This plate is the floor under the cargo bay in a robot's column. Datum: the column's axis, y to the rear, angles from +x.

- It rests on four brackets with 4.5 mm holes at (±176.1, ±136.5).
- Four 20 × 20 posts pass it on the diagonals, centred at radius 221.
- The covers leave a bowed square, 429 across.
- On top: a door track, with 3.4 mm holes at radius 176 and -28.5, 21.5, 73.5 and 123.5°; two M4 door stops at radius 197, at 135.7 and -40.7°; three bearers with M3 threads in their undersides at (±75, 82), (±75, -58), (0, 105) and (0, -35).
- Cables pass in 30 mm bushings for 3 mm panels at (-152, ±55), each with an M3 tie post 21 behind it.
- Air rises through a 56 mm opening at (-85, -150).
- Load 150 N through the bearers. 2,000 a year.

Everything here is an outline and holes, so a flat laser-cut sheet does it, with the M3 threads tapped in a jig. Aluminium 5052 keeps the weight down high in the column.

The thickness is 3 mm. That is what the cable bushings snap into, and it gives M3 screws six turns of thread for the track and tie posts. As a strip 420 wide on the brackets' 352 mm span, it sees 150 × 352 / 4 / 630 = 21 MPa under the full load. It would sag about 2 mm at the middle, less once the bearers spread the load.

The outline follows the covers 1.5 mm inside them, so they slide on without scraping. Each corner has a notch 20.6 mm wide round its post, open outward, so there is 0.3 mm to spare at each face. Bearers and door stops get plain clearance holes, as they are fastened from below.

CAD program (CadQuery, mm):

```python
"""Floor plate."""

import math
import cadquery as cq

HALF, CORNER_R, SIDE_R = 210, 105, 700
FLARE = 10  # the base is this much wider a side than the rim
WALL = 3
SLOT_Z = 205
RIM_Z = 990
WAY_D = 30  # holes for the cable bushings
TRUNK_HIGH = (-152, 55)
DATA_HIGH = (-152, -55)
UPRIGHT = 20
UPRIGHT_R = 221
DIAGONALS = (45, 135, 225, 315)
SHELF_T = 3
BAY_FLOOR_Z = 384
CLEAT_HOLE = 18
BEARERS = [(75, 12), (-75, 12), (0, 35)]  # x, y of their middles
BEARER_SCREW_Y = 70
DOOR_HALF = 44
DOOR_TRAVEL = 85
RAIL_MID = 90 - DOOR_TRAVEL / 2
RAIL_SCREW_R, RAIL_SCREWS = 176, (-76, -26, 26, 76)
BUFFER_R, BUFFER_D = 197, 12
FAN_AT = (-85, -150)
TIE_POST_OFF = 21
CLEAR = {3: 3.4, 4: 4.5, 5: 5.5, 6: 6.6, 8: 8.4, 12: 13}  # ISO 273 medium; fine from M8


def polar(radius, degrees):
    return radius * math.cos(math.radians(degrees)), radius * math.sin(math.radians(degrees))


def plan(offset):
    """The column's plan, grown by offset."""
    half, corner_r, side_r = HALF + offset, CORNER_R + offset, SIDE_R + offset
    shift = SIDE_R - HALF  # from the column's axis to the middle of a side's arc
    reach = SIDE_R - CORNER_R  # from there to the middle of a corner's arc
    k = (math.sqrt(2 * reach**2 - shift**2) - shift) / 2  # x and y of a corner's middle
    m = k + corner_r / math.sqrt(2)
    # where side and corner meet
    a = side_r * (k + shift) / reach - shift
    b = side_r * k / reach
    return (
        cq.Workplane("XY")
        .moveTo(a, -b)
        .threePointArc((half, 0), (a, b))
        .threePointArc((m, m), (b, a))
        .threePointArc((0, half), (-b, a))
        .threePointArc((-m, m), (-a, b))
        .threePointArc((-half, 0), (-a, -b))
        .threePointArc((-m, -m), (-b, -a))
        .threePointArc((0, -half), (b, -a))
        .threePointArc((m, -m), (a, -b))
        .close()
    )


def flare(z):
    """How far the column's skin stands outside the rim's plan at a height."""
    return FLARE * (RIM_Z - z) / (RIM_Z - SLOT_Z)


def cleat_screw(angle, turn):
    x, y = polar(UPRIGHT_R, angle)
    dx, dy = polar(UPRIGHT / 2 + CLEAT_HOLE, angle + turn)
    return x + dx, y + dy


HIGH_TIE_POSTS = [(x, y + TIE_POST_OFF) for x, y in (TRUNK_HIGH, DATA_HIGH)]
CLEAT_SCREWS = [cleat_screw(angle, turn) for angle, turn in zip(DIAGONALS, (-90, 90, -90, 90))]
RAIL_HOLES = [polar(RAIL_SCREW_R, RAIL_MID + angle) for angle in RAIL_SCREWS]
BEARER_SCREWS = [(x, y + side * BEARER_SCREW_Y) for x, y in BEARERS for side in (1, -1)]
BUFFER_HALF = DOOR_HALF + math.degrees(math.asin(BUFFER_D / 2 / BUFFER_R))
BUFFERS = [polar(BUFFER_R, 90 + BUFFER_HALF), polar(BUFFER_R, 90 - DOOR_TRAVEL - BUFFER_HALF)]


def shelf(z):
    """The notched outline, with the holes for brackets, cables, door track, tie posts and air."""
    return (
        plan(flare(z) - WALL - 1.5)
        .extrude(SHELF_T)
        .polarArray(UPRIGHT_R + UPRIGHT, DIAGONALS[0], 360, 4)
        .rect(3 * UPRIGHT + 0.6, UPRIGHT + 0.6)
        .cutBlind(SHELF_T)
        .pushPoints(CLEAT_SCREWS).circle(CLEAR[4] / 2).cutBlind(SHELF_T)
        .pushPoints([TRUNK_HIGH, DATA_HIGH]).circle(WAY_D / 2).cutBlind(SHELF_T)
        .pushPoints(RAIL_HOLES + HIGH_TIE_POSTS).circle(3 / 2).cutBlind(SHELF_T)
        .pushPoints([FAN_AT]).circle(56 / 2).cutBlind(SHELF_T)  # for the rising air
    )


result = (
    shelf(BAY_FLOOR_Z)
    .pushPoints(BEARER_SCREWS).circle(CLEAR[3] / 2).cutBlind(SHELF_T)
    .pushPoints(BUFFERS).circle(CLEAR[4] / 2).cutBlind(SHELF_T)
)
```
